Design the top of a radio-controlled toy jet of at most 35 g: back, canopy, wing and tailplane, without moving surfaces, since unequal thrust steers it. In mm, with x to port, y aft from the nose tip and z up from the glued seam, it meets:
a belly up to 58 wide, with 7 mm pegs, 3 high and tapered 10 degrees a side, at y 50 and 274; a nose cone over y 31 to 40, its mouth 21.7 x 15.4 inside; fins with feet 79 x 6 at x ±26.2, y 251 to 330, z 3.4, and tabs 3.4 x 24 at y 305; 7.8 mm motor holders at x ±62, z −0.6, y 229 to 255, with two 0.6 mm leads each; a receiver board 26 x 36 x 0.8 at y 180, underside at z −6.2, whose two 1 mm supply leads run forward at x 0; and a flight cell 17 x 27 at y 109.2, top at z −0.9, with its bay behind it to y 158.
The balance point is y 176 and the glide about 7 m/s. Span may reach 280. Yearly need: 100,000.

Mass and rough landings call for EPP beads, steam moulded at about 30 g/l in one piece, so that no wing joint can fail. Yaw from the motors has to become bank, so the wing has 5.5 degrees of dihedral. It sits 1 degree nose up and the tailplane 2 degrees nose down, which trims the glide.

The chord tapers from 101 mm at x = 42 to about 45 mm at the tip. Trailing edges are 3.1 mm thick, because beads don't fill a feather edge. Control surfaces are only grooves, 0.7 mm wide and 0.5 deep.

The back is hollow to save mass. Two bulkheads and a post hang in it, and the receiver is let into them. Fairings under the wing cradle the motor holders, and grooves 2.6 mm wide and 1.2 deep lead the wires there. The fairings' half width at y 231 and 245 is 11 mm, which leaves over 3 mm of foam there beside the holders' middle, and a nearly square edge below. With 7.6 mm the foam would be only about 1 mm thick and run out to a feather edge, which beads don't fill. Fin slots and peg holes leave 0.08 mm a side for glue.

CAD program (CadQuery, mm):

```python
"""Upper body."""

import math
import cadquery as cq

DRAFT = 2  # of pockets in foam
CONE_LENGTH = 40
TAIL_END = 332  # where the nozzle leaves the fuselage
BACK = [
    (CONE_LENGTH, 11.5, 1.1, 10.4, 2.4, 8.5, 4, 6.2, 5.3, 3, 6.2),
    (55, 13.3, 1.5, 12.2, 3.2, 10.3, 5.4, 7.6, 7.5, 4, 9),
    (75, 15, 1.8, 14, 3.8, 12, 6.4, 9, 9.4, 4.5, 11.5),
    (86, 15.6, 1.8, 14.4, 3.6, 12.4, 6.2, 9.4, 10.2, 4.6, 12.5),
    (101, 21.5, 2.8, 19.4, 3.4, 13.5, 4.2, 10, 10.8, 4.7, 13.3),  # the intake's lip is thickened
    (115, 23.3, 2.9, 21, 4, 15, 5.2, 10.5, 11.3, 5, 13.7),
    (135, 25, 3, 22.5, 5.5, 17.5, 7.3, 11, 11.8, 5, 14.2),
    (175, 27, 4, 24.5, 7, 19, 8.6, 11.5, 13, 5, 15.2),
    (225, 28.5, 3.5, 25.5, 6, 19, 8.2, 11.5, 13.2, 5, 15.6),
    (255, 29, 3.8, 25, 6.8, 11.5, 8, 9.5, 12.6, 4.5, 15),
    (295, 29, 3.7, 24, 6, 10.5, 5.5, 10, 11.8, 4.5, 14.4),
    (320, 29, 3.7, 24, 4.8, 11, 3.3, 11, 10.8, 4.6, 13.6),
    (TAIL_END, 29, 3.7, 24, 4.4, 11.5, 2.8, 11.5, 10, 4.8, 12.8),
]
BELLY = [(96, 21, 11, 8, 11), (115, 23.3, 13.8, 9, 14.3), (135, 25, 14.8, 10, 15), (175, 27, 14.8, 10, 15), (215, 28.2, 13, 10, 15),
         (255, 29, 6.5, 9.5, 13.5), (295, 29, 5, 9, 12), (320, 29, 4, 8.5, 11.5), (TAIL_END, 29, 3, 8.5, 11)]
INTAKE_LIP = [(7.5, 121), (17.6, 101.5), (40, 101.5)]  # x and y, from the belly's chin outward; this part uses the last two points
INTAKE_MOUTH = [(16.6, 93), (14.4, 100), (14.4, 106.5), (16.8, 106.5), (17.9, 100)]  # a scoop between the chin and the lip
INTAKE_NOTCH = [(15.7, 80), (16, 105.5), *INTAKE_LIP[1:], (40, 80)]
CANOPY = [(42, 7, 6.2), (48, 9.6, 10.6), (58, 10.8, 16.6), (68, 11, 19.3), (80, 10.8, 20.2), (98, 9.2, 18.9), (118, 7, 17), (139, 4.5, 14.2)]
CANOPY_BASE = 2
CANOPY_BOWS = (60, 98)
FRAME_WIDTH, FRAME_PROUD = 1.6, 0.4
SHOULDER = [(111, 19.5, 1.5, 2), (119, 19.8, 3, 6), (135, 20.3, 3.9, 8.6), (155, 20.6, 4.2, 10.2), (170, 20.8, 4, 10.6), (181, 20.8, 3, 7.8)]
NOZZLE_LENGTH, NOZZLE_R, NOZZLE_END_R, NOZZLE_Z = 12, 11.4, 10, 0.8
PETALS, PETAL_GAP = 12, 0.9
DIHEDRAL, INCIDENCE = 5.5, 1
WING_DATUM = (27, 254, 0.3)  # the underside at the root's trailing edge
WING_EDGE = 3.1  # thickness of the trailing edge
WING_ROOT = [(14, 124, 259, 11, 190), (21, 128, 256.5, 8.8, 187), (28, 133.5, 254, 7.4, 183), (35, 141, 252.5, 6.7, 180), (42, 150, 251, 6.4, 177)]
WING_PANEL = [WING_ROOT[-1], (124.4, 186.8, 232.3, 4.4, 200), (125, 187.5, 232, 3.8, 200)]
TAIL_DIHEDRAL, TAIL_INCIDENCE = 0.5, -2
TAIL_DATUM = (27, 290, -0.7)
TAILPLANE = [(23.5, 283, 351, 4.6, 304), (88.5, 303.5, 338.7, 4, 314), (89, 304, 338.5, 3.5, 314)]
TAIL_EDGE = 3.1
GROOVE_WIDTH, GROOVE_DEPTH = 0.7, 0.5
SLAT_LINE = [(43.6, 151), (44.4, 159.6), (126, 196)]
AILERON_LINE = [(32, 256), (32.5, 236.6), (113.4, 221), (113.4, 238)]
ELEVATOR_LINE = [(28.5, 339.5), (90, 328.5)]
ELEVATOR_ROOT_LINE = [(28.5, 333), (28.5, 352)]
BACK_VENTS, WING_VENTS, TAIL_VENTS = [(0, 152), (0, 203), (-13, 199), (13, 199), (-16, 243), (16, 243)], [(118, 201)], [(81, 316)]
VENT_R, VENT_PIMPLES, PIMPLE_D, PIMPLE_HIGH = 1.6, 6, 0.7, 0.2
FIN_CANT = 15
FIN_X, FIN_SEAT, FIN_FOOT = 26.2, 3.4, 6  # middle, bottom and top of the foot
FIN = [(FIN_SEAT, 251, 330, 6), (FIN_FOOT, 251, 330, 6), (11, 258, 327.5, 4.8), (50.5, 304.8, 345.5, 4), (51.2, 306, 345.5, 3.6)]
FIN_EDGE = 3.1
FIN_TAB = (3.4, 24, 3.3)  # thick, long, deep
FIN_TAB_AT = (FIN_X, 305)
CONE = [(0, 0.5, -4, -5, -4.5), (2, 1.5, -3.1, -5.9, -4.4), (6, 3.3, -1.6, -7.2, -4), (16, 6.5, 1.3, -9.1, -2.9), (27, 9.2, 3.8, -10.2, -1.4),
        (CONE_LENGTH, 11.7, 6.4, -10.8, 0)]
CONE_WALL = 0.9
SPIGOT_LENGTH = 9
GLUE = 0.08  # bond line
PEGS, PEG_D, PEG_HIGH = [(0, 50), (0, 274)], 7, 3  # locate the foam halves
UPPER_ROOMS = [[(59, 6.5, 11), (78, 8, 15), (100, 9.5, 13), (125, 16.5, 10.5), (175, 21.5, 11.5), (225, 22, 12), (264, 18.5, 11)],
               [(284, 8, 10.5), (305, 8, 10.3), (324, 8, 9.5)]]
MOTOR_X, MOTOR_FACE, MOTOR_Z = 62, 254, -0.6
MOTOR_LENGTH = 14
HOLDER_D = 7.8
HOLDER_STEM = 10
HOLDER_WALL = 1
HOLDER_FRONT = MOTOR_FACE - MOTOR_LENGTH - HOLDER_WALL - HOLDER_STEM
NACELLE = [(214, 2.5, 4.6), (221, 5.5, 0.8), (231, 11, -1.6), (245, 11, -1.8)]  # y, half width, bottom; leaves 3 mm of foam beside the holder
LEAD_WAY = [(12, 209), (48, 209), (56, 212), (60.5, 218), (MOTOR_X, 225), (MOTOR_X, HOLDER_FRONT + 2)]
LEAD_GROOVE = (2.6, 1.2)  # wide, deep
LEAD_GRIP = (2.4, 10, 1.2)  # the groove in which the receiver's supply leads are glued
RECEIVER, RECEIVER_Y, RECEIVER_Z = (26, 36, 0.8), 180, -6.2  # the parts hang from RECEIVER_Z
ROOM_FLOOR, ROOM_WIDTH = -11.5, 43.4
ROOF = (0, 127, 8.4, 68, 0)  # x, y, width, length and underside of the rib over cell and bay
RECEIVER_PADS = [(0, RECEIVER_Y + y, wide, long, RECEIVER_Z) for y, wide, long in ((-10, 32.6, 5), (5, 32.6, 7), (21.5, 9, 13))]


def tan(degrees):
    return math.tan(math.radians(degrees))


def stack(shapes):
    """Shapes on one workplane, to be joined or cut together."""
    return cq.Workplane().add(list(shapes))


def curve(poles):
    """A smooth curve from the first control point to the last."""
    poles = [cq.Vector(*p) for p in poles]
    spans = len(poles) - 3
    points = [poles[0]]
    for k in range(1, spans):  # where the spans of the cubic B-spline meet
        p, q, r = poles[k:k + 3]
        first = max(k - 2, 0)
        a = (k - first) / (min(k + 1, spans) - first)
        b = 1 / (min(k + 2, spans) - k + 1)
        points.append((p * (1 - a) + q * (1 + a - b) + r * b) * 0.5)
    points.append(poles[-1])
    tangents = [(poles[1] - poles[0]) * 3, (poles[-1] - poles[-2]) * 3]
    return cq.Edge.makeSpline(points, tangents=tangents, parameters=[float(k) for k in range(spans + 1)], scale=False)


def closed(*edges):
    """The face inside a run of curves, whose gaps are closed by straight lines."""
    ends = [(a.endPoint(), b.startPoint()) for a, b in zip(edges, [*edges[1:], edges[0]])]
    gaps = [cq.Edge.makeLine(p, q) for p, q in ends if (p - q).Length > 1e-6]
    return cq.Face.makeFromWires(cq.Wire.assembleEdges([*edges, *gaps]))


def row_at(rows, s):
    """The row at station s, on curves through the rows that never overshoot them."""
    rates = [[(v - u) / (b[0] - a[0]) for u, v in zip(a, b)] for a, b in zip(rows, rows[1:])]
    slopes = [rates[0], *([2 * p * q / (p + q) if p * q > 0 else 0 for p, q in zip(a, b)] for a, b in zip(rates, rates[1:])), rates[-1]]
    k = max([0, *(i for i in range(len(rows) - 1) if rows[i][0] <= s)])
    h = rows[k + 1][0] - rows[k][0]
    t = (s - rows[k][0]) / h
    return [(1 + 2 * t) * (1 - t) ** 2 * a + t * (1 - t) ** 2 * h * p + t * t * (3 - 2 * t) * b + t * t * (t - 1) * h * q
            for a, b, p, q in zip(rows[k], rows[k + 1], slopes[k], slopes[k + 1])]


def faired(rows, steps, start=None, end=None):
    """Rows at even stations."""
    start, end = rows[0][0] if start is None else start, rows[-1][0] if end is None else end
    return [row_at(rows, start + (end - start) * k / steps) for k in range(steps + 1)]


def arch(y, half, crown, x=0):
    """A curve across the fuselage at y: up the port side through (x, z) control points, over the crown and down again."""
    return curve([*((x + u, y, z) for u, z in half), (x, y, crown), *((x - u, y, z) for u, z in half[::-1])])


def lofted(sections, ruled=False):
    return cq.Solid.makeLoft([section.outerWire() for section in sections], ruled)


def stroke(width, *lines):
    """Narrow bands along runs of straight lines."""
    band = cq.Sketch()
    for points in lines:
        for (ax, ay), (bx, by) in zip(points, points[1:]):
            angle = math.degrees(math.atan2(by - ay, bx - ax))
            band = band.push([((ax + bx) / 2, (ay + by) / 2)]).slot(math.hypot(bx - ax, by - ay), width, angle)
    return band.reset().clean()


def pocket(centre, size, start, end, radius=1.0, draft=DRAFT):
    """A drafted block with round corners: size at height start, narrowing toward height end."""
    less = 2 * abs(end - start) * tan(draft)

    def outline(cut):
        sketch = cq.Sketch().rect(size[0] - cut, size[1] - cut)
        return sketch.vertices().fillet(radius).reset() if radius else sketch

    return (
        cq.Workplane("XY", origin=(*centre, start))
        .placeSketch(outline(0), outline(less).moved(cq.Location(cq.Vector(0, 0, end - start))))
        .loft(ruled=True)
        .val()
    )


def peg(centre, d, start, end, draft=1.0):
    """A drafted pin or hole: d at height start, narrowing toward height end."""
    return cq.Solid.makeCone(d / 2, d / 2 - (end - start) * tan(draft), end - start, cq.Vector(*centre, start), cq.Vector(0, 0, 1))


def top_marks(skin, spots):
    """Rosettes of pimples, where lines down from the spots first meet the skin."""
    turns = [2 * math.pi * k / VENT_PIMPLES for k in range(VENT_PIMPLES)]
    rosette = [(0, 0), *((VENT_R * math.cos(t), VENT_R * math.sin(t)) for t in turns)]
    down = cq.Vector(0, 0, -1)
    marks = []
    for x, y in spots:
        for u, v in rosette:
            above = cq.Vector(x + u, y + v, 50)
            inside = cq.Edge.makeLine(above, above + down * 100).intersect(skin)
            at = cq.Vector(x + u, y + v, max(vertex.Z for vertex in inside.Vertices()))
            outward = skin.facesIntersectedByLine(above, down)[0].normalAt(at).normalized()
            marks.append(cq.Solid.makeCylinder(PIMPLE_D / 2, 1, at + outward * PIMPLE_HIGH, outward * -1))
    return cq.Compound.makeCompound(marks)


def both_sides(shape):
    return [shape, shape.mirror("YZ")]


def wing_under(x, y):
    return WING_DATUM[2] + (x - WING_DATUM[0]) * tan(DIHEDRAL) + (WING_DATUM[1] - y) * tan(INCIDENCE)


def tail_under(x, y):
    return TAIL_DATUM[2] + (x - TAIL_DATUM[0]) * tan(TAIL_DIHEDRAL) + (TAIL_DATUM[1] - y) * tan(TAIL_INCIDENCE)


def aerofoil(row, under, edge):
    """A flat-bottomed section with a round nose and a blunt trailing edge."""
    x, lead, trail, thick, crest = row
    poles = [(lead + 2.5, 0), (lead + 0.2, 0), (lead - 0.3, 1.6), (lead + 0.25 * (crest - lead), 0.82 * thick), (crest, 1.08 * thick),
             ((crest + trail) / 2, 0.65 * thick + 0.35 * edge), (trail - 0.2, edge)]
    top = curve([(x, y, under(x, y) + z) for y, z in poles])
    return closed(top, cq.Edge.makeLine(top.endPoint(), cq.Vector(x, trail, under(x, trail))))


def panel_lines(surface, lines):
    """The grooves that lines, seen from above, leave in a wing's top."""
    return (
        cq.Workplane("XY")
        .placeSketch(stroke(GROOVE_WIDTH, *lines))
        .extrude(20)
        .cut(stack([surface.translate(cq.Vector(0, 0, -GROOVE_DEPTH))]))
    )


def wing():
    root = lofted([aerofoil(row, wing_under, WING_EDGE) for row in WING_ROOT])
    panel = lofted([aerofoil(row, wing_under, WING_EDGE) for row in WING_PANEL], ruled=True)
    return cq.Workplane(obj=root).union(panel).val()


def tailplane():
    return lofted([aerofoil(row, tail_under, TAIL_EDGE) for row in TAILPLANE], ruled=True)


def back():
    sections = []
    for y, w, edge, *rest in faired(BACK, 36):
        sections.append(closed(arch(y, [(w + 0.1, -1), (w - 0.15, edge), *zip(rest[::2], rest[1::2])], rest[-1])))
    return lofted(sections)


def canopy(proud=0.0):
    sections = []
    for y, w, top in faired(CANOPY, 16):
        w, high = w + proud, top + proud - CANOPY_BASE
        sections.append(closed(arch(y, [(w, CANOPY_BASE), (0.93 * w, CANOPY_BASE + 0.4 * high), (0.72 * w, CANOPY_BASE + 0.8 * high),
                                        (0.36 * w, CANOPY_BASE + high)], CANOPY_BASE + high)))
    return lofted(sections)


def shoulder():
    return lofted([closed(arch(y, [(w, 0.5), (0.85 * w, 0.6 * top), (0.4 * w, top)], top, x)) for y, x, w, top in faired(SHOULDER, 12)])


def cone_shape(inset=0.0, start=0.0, end=CONE_LENGTH):
    """The nose, or what lies inset inside it."""
    sections = []
    for y, w, top, bottom, mid in faired(CONE, 16, start, end):
        w, up, down = w - inset, top - mid - inset, bottom - mid + inset
        square = 0.1 * y / CONE_LENGTH
        half = [(0.36 * w, mid + down), ((0.72 + 0.3 * square) * w, mid + (0.82 + square) * down), (0.97 * w, mid + 0.36 * down), (1.02 * w, mid),
                (0.97 * w, mid + 0.32 * up), (0.68 * w, mid + 0.8 * up), (0.3 * w, mid + up)]
        sections.append(closed(arch(y, [(0, mid + down), *half], mid + up)))
    return lofted(sections)


def nozzle():
    end = TAIL_END + NOZZLE_LENGTH
    jet = (
        cq.Workplane("XY", origin=(0, 0, NOZZLE_Z))
        .polyline([(0, TAIL_END - 4), (NOZZLE_R, TAIL_END - 4), (NOZZLE_R, TAIL_END + 2), (NOZZLE_END_R, end), (NOZZLE_END_R - 1, end + 0.6), (0, end + 0.6)])
        .close()
        .revolve(360, (0, 0, 0), (0, 1, 0))
    )
    r = NOZZLE_END_R - 0.4
    gap = (
        cq.Workplane("XZ", origin=(0, TAIL_END + 2.5, NOZZLE_Z))
        .polyline([(r, 0), (r + 3, -1.5 * PETAL_GAP), (r + 3, 1.5 * PETAL_GAP)])
        .close()
        .extrude(-NOZZLE_LENGTH)
    )
    for k in range(PETALS):
        jet = jet.cut(gap.rotate((0, 0, NOZZLE_Z), (0, 1, NOZZLE_Z), (k + 0.5) * 360 / PETALS))
    return jet.val()


def fin_x(z):
    return FIN_X + max(z - FIN_FOOT, 0) * tan(FIN_CANT)


def fin_section(z, lead, trail, thick):
    x, chord = fin_x(z), trail - lead
    side = [(FIN_EDGE / 2, trail), (0.4 * thick, trail - 0.2 * chord), (0.54 * thick, lead + 0.4 * chord), (0.48 * thick, lead + 4), (0.25 * thick, lead)]
    return closed(curve([*((x + u, y, z) for u, y in side), *((x - u, y, z) for u, y in side[::-1])]))


def wing_plane(lift=0.0):
    """The port wing's underside, or a plane above it."""
    return cq.Plane(origin=(*WING_DATUM[:2], WING_DATUM[2] + lift), xDir=(1, 0, tan(DIHEDRAL)), normal=(-tan(DIHEDRAL), tan(INCIDENCE), 1))


def nacelle():
    """The fairing under the wing that cradles a motor holder."""
    sections = []
    for y, w, bottom in faired(NACELLE, 6):
        top = wing_under(MOTOR_X, y) + 1.6
        sections.append(closed(arch(y, [(w, top), (0.95 * w, (top + bottom) / 2), (0.7 * w, bottom)], bottom, MOTOR_X)))
    return lofted(sections)


def motor_ways():
    """The cradle of the port motor holder and the groove for its leads."""
    cradle = (
        cq.Workplane("XZ", origin=(MOTOR_X, HOLDER_FRONT, MOTOR_Z - 4))
        .slot2D(8 + HOLDER_D + GLUE, HOLDER_D + GLUE, 90)
        .extrude(HOLDER_FRONT - MOTOR_FACE)
    )
    return (
        cq.Workplane("XY", origin=(0, 0, -6))
        .placeSketch(stroke(LEAD_GROOVE[0], LEAD_WAY))
        .extrude(16)
        .cut(cq.Workplane(wing_plane(LEAD_GROOVE[1])).rect(200, 200).extrude(30))
        .union(cradle)
        .val()
    )


def fin_seat():
    z, lead, trail, thick = FIN[0]
    foot = cq.Solid.extrudeLinear(fin_section(z, lead - GLUE, trail + GLUE, thick + 2 * GLUE), cq.Vector(0, 0, 10))
    tab = (
        cq.Workplane("XY", origin=(*FIN_TAB_AT, -2))
        .rect(FIN_TAB[0] + 2 * GLUE, FIN_TAB[1] + 2 * GLUE)
        .extrude(FIN_SEAT + 3)
    )
    return cq.Workplane(obj=foot).union(tab).val()


def canopy_frames():
    """Two bows over the canopy, and the sill that runs round it."""
    return (
        cq.Workplane("XY", origin=(0, (CANOPY[0][0] + CANOPY_BOWS[1]) / 2 + 0.3, 15))
        .box(30, CANOPY_BOWS[1] - CANOPY[0][0] + 0.2, 24)
        .intersect(stack([back().translate(cq.Vector(0, 0, FRAME_WIDTH))]))
        .union(cq.Workplane("XY").pushPoints([(0, y, 15) for y in CANOPY_BOWS]).box(32, FRAME_WIDTH, 23))
        .intersect(stack([canopy(FRAME_PROUD)]))
    )


def spigot():
    return cone_shape(CONE_WALL + GLUE, CONE_LENGTH - SPIGOT_LENGTH, CONE_LENGTH + 1)


def upper_room(rows):
    return lofted([closed(arch(y, [(w, -1), (0.92 * w, 0.25 * high), (min(0.8 * w, 7), 0.55 * high), (3, high)], high)) for y, w, high in faired(rows, 12)])


def pad(row, top=20):
    """A drafted block that hangs in the hollow of the back."""
    x, y, wide, long, under = row
    more = 2 * (top - under) * tan(DRAFT)
    return pocket((x, y), (wide + more, long + more), top, under)


def intake_mouths():
    return both_sides(cq.Workplane("XY", origin=(0, 0, -16)).polyline(INTAKE_MOUTH).close().extrude(30).val())


def make_upper_body():
    wing_skin, tail_skin, back_skin = wing(), tailplane(), back()
    side = (
        cq.Workplane(obj=wing_skin)
        .cut(panel_lines(wing_skin, [SLAT_LINE, AILERON_LINE]))
        .union(stack([nacelle(), top_marks(wing_skin, WING_VENTS)]))
        .val()
    )
    tail = (
        cq.Workplane(obj=tail_skin)
        .cut(panel_lines(tail_skin, [ELEVATOR_LINE, ELEVATOR_ROOT_LINE]))
        .union(stack([top_marks(tail_skin, TAIL_VENTS)]))
        .val()
    )
    hollows = (  # the glue face and the hollows over it
        cq.Workplane("XY", origin=(0, TAIL_END / 2, -10))
        .box(2 * BELLY[-1][1] + 1.4, 2 * TAIL_END, 20)
        .union(stack(upper_room(rows) for rows in UPPER_ROOMS))
        .cut(stack(pad(row) for row in (ROOF, *RECEIVER_PADS)))
    )
    notch = cq.Workplane("XY", origin=(0, 0, -2)).polyline(INTAKE_NOTCH).close().extrude(20).val()
    return (
        cq.Workplane(obj=back_skin)
        .cut(stack(both_sides(notch)))
        .cut(stack(intake_mouths()))
        .union(stack([canopy(), spigot(), nozzle(), *both_sides(shoulder()), top_marks(back_skin, BACK_VENTS)]))
        .union(canopy_frames())
        .union(stack([*both_sides(side), *both_sides(tail)]))
        .union(stack([pocket((0, RECEIVER_Y), (ROOM_WIDTH, 2 * RECEIVER[1]), 0.5, ROOM_FLOOR)]))  # stock for the bulkheads
        .cut(hollows)
        .cut(stack([*both_sides(fin_seat()), *both_sides(motor_ways())]))
        # the receiver's seat, and the groove that grips its supply leads
        .cut(stack([pocket((0, RECEIVER_Y), (RECEIVER[0] + 0.4, RECEIVER[1] + 0.4), RECEIVER_Z - 1, RECEIVER_Z + RECEIVER[2] + GLUE)]))
        .cut(stack([pocket((0, ROOF[1] + (ROOF[3] - LEAD_GRIP[1]) / 2 + 1), (LEAD_GRIP[0] + 0.2, LEAD_GRIP[1] + 2), -1, LEAD_GRIP[2], 0)]))
        .cut(stack(peg(at, PEG_D + 2 * GLUE + 2 * tan(10), -1, PEG_HIGH + 0.3, 10) for at in PEGS))
    )


result = make_upper_body()
```
